Under the window of a UV transilluminator lie four T5 tubes, 16 mm across the caps and 288.3 mm long, side by side at 44 mm pitch. One part must carry them and send their downward light up, so that the field is even. It stands on four M3 standoffs at the outer tubes' centre lines, 95 mm either side of the middle of their length; take their tops as zero height. The snap-in lamp holders are 14 mm wide and 8 mm thick. Each has a 4.9 x 5.9 mm peg, 148.5 mm from the middle, and puts the tube's axis 12 mm above the face it stands on. Along one side a ballast starts 85 mm from the centre line, and its top lies at 16.2 mm. A clamping frame above has its underside at 28.7 mm, with lips whose inner faces are 88 mm from the centre line. The tubes weigh 28 g each; 300 sets a year.

Half of each tube's light goes down, so the pan has to be a mirror for UV. Bare aluminium reflects it well, so the sheet is 0.76 mm 5052, laser cut, bent and left bright. The alloy is also soft enough for the eleven bends.

Under each tube runs a 16 mm flat, just wide enough for the 14 mm lamp holder. Between neighbouring tubes the sheet rises to a ridge 8 mm high. Its flanks lean about 30°, so light that arrives nearly level leaves at about 60°, up into the gap between the tubes, where the field would otherwise be weakest.

The two outer edges rise 26 mm as steep wings, which return light that would leave sideways. They end 86 mm from the centre line, inside the frame's lips, and pass the top of the ballast with about 3 mm to spare.

The pan is 312 mm long, so the holders stand fully on it. Eight 5 x 6 mm holes take their pegs, and four 3.4 mm holes the screws.

The part in OpenSCAD (millimetres):

```openscad
// Reflector, drawn where it sits in the product: the standoffs' tops, the brief's
// zero height, lie at z = PAN_Z (29.91), and the centre line at x = AXIS (3).

$fn = 96;
eps = 0.01;

T = 1.21;
T_PAN = 0.76;
BEND = 1;
M3_CLEAR = 3.4;
SIDES = [-1, 1];
FLOOR = 10;
AXIS = 3;
SLIDE = [250, 35, 12.7];
BOX_Z = FLOOR + T + SLIDE[2];
TUBE_PITCH = 44;
PAN_HALF = 156;
PAN_POST = 6;
PAN_FLAT = 16;
RIDGE = 8;
TUBE_XS = [for (k = [0:3]) AXIS + (k - 1.5) * TUBE_PITCH];
PAN_Z = BOX_Z + PAN_POST;
HOLDER_Y = 144.5;
HOLDER_THICK = 8;
HOLDER_PEG = [5, 6];

function unit(v) = v / norm(v);
function left_of(v) = [-v[1], v[0]];

// Arc round corner b of the path a, b, c, on the line that runs d to the left of the path.
function corner(a, b, c, thick, bend, d) =
    let (
        u = unit(b - a),
        v = unit(c - b),
        side = sign(cross(u, v)),
        turn = acos(u * v),
        r = bend + (side > 0 ? thick : 0),
        centre = b - u * r * tan(turn / 2) + side * r * left_of(u),
        start = atan2(u[1], u[0]),
        steps = ceil($fn * turn / 360)
    )
    [for (k = [0:steps])
        let (angle = start + side * turn * k / steps)
        centre - (side * r - d) * [-sin(angle), cos(angle)]];

// The path with rounded corners, shifted d to the left.
function bent_line(points, thick, bend, d) =
    let (n = len(points))
    [
        points[0] + d * left_of(unit(points[1] - points[0])),
        for (i = [1:n - 2])
            each corner(points[i - 1], points[i], points[i + 1], thick, bend, d),
        points[n - 1] + d * left_of(unit(points[n - 1] - points[n - 2]))
    ];

// Section of a bent sheet that lies to the left of points; bend is the inside radius.
module folded(points, thick = T_PAN, bend = BEND) {
    right = bent_line(points, thick, bend, 0);
    left = bent_line(points, thick, bend, thick);
    polygon(concat(right, [for (i = [len(left) - 1:-1:0]) left[i]]));
}

troughs = [for (x = TUBE_XS) each [
    [x - TUBE_PITCH / 2, PAN_Z + RIDGE],
    [x - PAN_FLAT / 2, PAN_Z],
    [x + PAN_FLAT / 2, PAN_Z]
]];
wings = [
    [TUBE_XS[0] - 20, PAN_Z + 26],
    [TUBE_XS[3] + 20, PAN_Z + 26]
];

module pan() {
    difference() {
        rotate([90, 0, 0])
            linear_extrude(height = 2 * PAN_HALF, center = true)
                folded([
                    wings[0],
                    for (i = [1:len(troughs) - 1]) troughs[i],
                    wings[1]
                ]);

        // screw holes over the posts
        for (x = [TUBE_XS[0], TUBE_XS[3]], s = SIDES)
            translate([x, s * 95, PAN_Z - eps])
                cylinder(d = M3_CLEAR, h = T_PAN + 2 * eps);

        // slots for the holders' pegs
        for (x = TUBE_XS, s = SIDES)
            translate([x, s * (HOLDER_Y + HOLDER_THICK / 2), PAN_Z + T_PAN])
                cube([HOLDER_PEG[0], HOLDER_PEG[1], 4], center = true);
    }
}

pan();
```
